We need the right wall of a shroud that is lowered over the machine as one box.

Datum: the wall's rear lower corner, x forward, z up.

- Below, the tray's outer face lies 12 mm outside the wall's inner face. Two 6 mm pegs rise 12 mm from it, midway between those faces, at x 60 and 520.
- In front, lips of other panels cover the edge. It must follow (598.9, 0), (523.9, 473.5), (523.9, 715).
- These polypropylene parts reach 3 mm past the inner face: an 8 mm top, upper face at z 715; two 12 mm shelves from x 6 forward, upper faces at z 492 and 586; a 20 × 25 mm bar centred at (508.6, 452), its 25 mm side rising 9 degrees to the front.
- A flush service cover, 230 × 390 × 5 mm, is centred at (212, 264). Its six M4 screws are 107.5 mm to either side, at 0 and ±165 mm.

The shelves carry about 8 kg. Splashes; 200 a year.

The wall has to locate four cross members for welding and still open for service. I rout it from 12 mm polypropylene plate, which is flush with the tray outside and welds to the other plates.

Grooves 3 mm deep take the shelves and the leaning bar, and a rebate takes the top. The parts then find their own places, and shelf loads rest on the grooves' edges as well as on welds. The load is small: 8 × 9.81 / 2 = 39 N on this wall. The shelf grooves stop near the rear edge, so they don't show there.

Two holes in the lower edge, 6.2 mm across and 12.5 mm deep, drop over the pegs and set the shroud on the tray.

The service opening is 200 × 360 mm. Round it runs a seat 5 mm deep, with 0.5 mm of play about the cover. The 7 mm left behind the seat holds brass M4 inserts 6 mm long, as the cover will come off repeatedly.

The part in CadQuery (millimetres):

```python
"""Right shroud side, as seen from the machine's front. From the brief's datum, x runs forward and y up (the brief's z)."""

from math import cos, radians, sin, tan
import cadquery as cq

INSERT_D = {4: 5, 5: 6}
DEPTH = 606
HEIGHT = 1556
WALL = 12
SEAM = 0.5
TILT = 9
TRAY_TOP = 841
KINK_Z = 1315
SLANT_X = DEPTH - 1  # where the slanted front meets the tray
FASCIA_X = SLANT_X - (KINK_Z - TRAY_TOP) * tan(radians(TILT))
FRONT_T = 12
FRONT_LIP = 6
TOP_T = 8
DADO, DADO_PLAY, DADO_R = 3, 0.2, 3  # the grooves that locate welded plates: depth, play, end radius
PEG, PEG_X, PEG_HOLE_DEPTH, PEG_PLAY = (6, 24), (60, 520), 12.5, 0.2  # dowels that locate the shroud on the tray
REAR_X, REAR_T, REAR_TOP = -4, 10, 1427
REAR_IN = REAR_X + REAR_T
SHELF_TOPS = (1333, REAR_TOP)
COVER_LAP = 15
SIDE_COVER_AT, SIDE_COVER, SIDE_COVER_T = (212, 1105), (230, 390), 5
SIDE_COVER_SCREWS = [(s * (SIDE_COVER[0] - COVER_LAP) / 2, k * 165) for s in (-1, 1) for k in (-1, 0, 1)]
BOWL_Y = 22
PANEL_W = 4  # gap between the floating face plate and the front panel
FRONT_W = PANEL_W + FRONT_T
SLANT_V = -262.5
V = cq.Vector(-sin(radians(TILT)), 0, cos(radians(TILT)))
W = cq.Vector(cos(radians(TILT)), 0, sin(radians(TILT)))
BOWL_ORIGIN = cq.Vector(SLANT_X, BOWL_Y, TRAY_TOP) - V * SLANT_V - W * FRONT_W
FRONT_SCREW_V = (-248, 199)
HEADER = (20, 25)  # bar behind the front panel's top edge


def pad(size, radius, length):
    """A rectangle with round corners, extruded."""
    return (
        cq.Workplane("XY")
        .box(size[0], size[1], length, centered=(True, True, False))
        .edges("|Z")
        .fillet(radius)
    )


def dado(long, thick):
    """A stopped groove for a plate's edge of that section; its round ends run on past the plate's corners."""
    return pad((long + 2 * DADO_R, thick + DADO_PLAY), DADO_R, DADO).translate((0, 0, -DADO))


def slant_x(z, w):
    """Where the plane square to W, at the distance w from BOWL_ORIGIN, passes the height z above the floor."""
    return SLANT_X - (z - TRAY_TOP) * tan(radians(TILT)) - (FRONT_W - w) / cos(radians(TILT))


HEADER_MIDDLE = BOWL_ORIGIN + V * FRONT_SCREW_V[1] + W * (PANEL_W - HEADER[1] / 2)


def hatch(body, size, thickness, screws, at, wall):
    """An opening through a wall, about a point of its outer face, with a flush cover's seat and the holes for its inserts."""
    opening = pad([side - 2 * COVER_LAP for side in size], 8, wall)
    seat = pad([side + 2 * SEAM for side in size], 8 + SEAM, thickness)
    inserts = cq.Workplane("XY").pushPoints(screws).circle(INSERT_D[4] / 2).extrude(wall)
    return body.cut(opening.translate(at)).cut(seat.translate(at)).cut(inserts.translate(at))


def shroud_side():
    """Its inner face is z = 0."""
    foot_x, upper_x, high = slant_x(TRAY_TOP, FRONT_W - FRONT_LIP), FASCIA_X - FRONT_LIP, HEIGHT - TRAY_TOP
    side = (
        cq.Workplane("XY")
        .polyline([(0, 0), (foot_x, 0), (upper_x, (foot_x - upper_x) / tan(radians(TILT))), (upper_x, high), (0, high)])
        .close()
        .extrude(-WALL)
    )
    side = side.cut(
        cq.Workplane("XY").box(upper_x, TOP_T, DADO, centered=False).translate((0, high - TOP_T, -DADO))
    )
    for z in SHELF_TOPS:
        side = side.cut(dado(DEPTH, WALL).translate((REAR_IN + DEPTH / 2, z - WALL / 2 - TRAY_TOP, 0)))
    side = side.cut(
        dado(HEADER[1], HEADER[0])
        .rotate((0, 0, 0), (0, 0, 1), TILT)
        .translate((HEADER_MIDDLE.x, HEADER_MIDDLE.z - TRAY_TOP, 0))
    )
    pegs = (
        cq.Workplane("XZ")
        .pushPoints([(x, -WALL / 2) for x in PEG_X])
        .circle((PEG[0] + PEG_PLAY) / 2)
        .extrude(-PEG_HOLE_DEPTH)
    )
    return side.cut(pegs)


result = hatch(
    shroud_side(),
    SIDE_COVER,
    SIDE_COVER_T,
    SIDE_COVER_SCREWS,
    (SIDE_COVER_AT[0], SIDE_COVER_AT[1] - TRAY_TOP, -WALL),
    WALL,
)
```
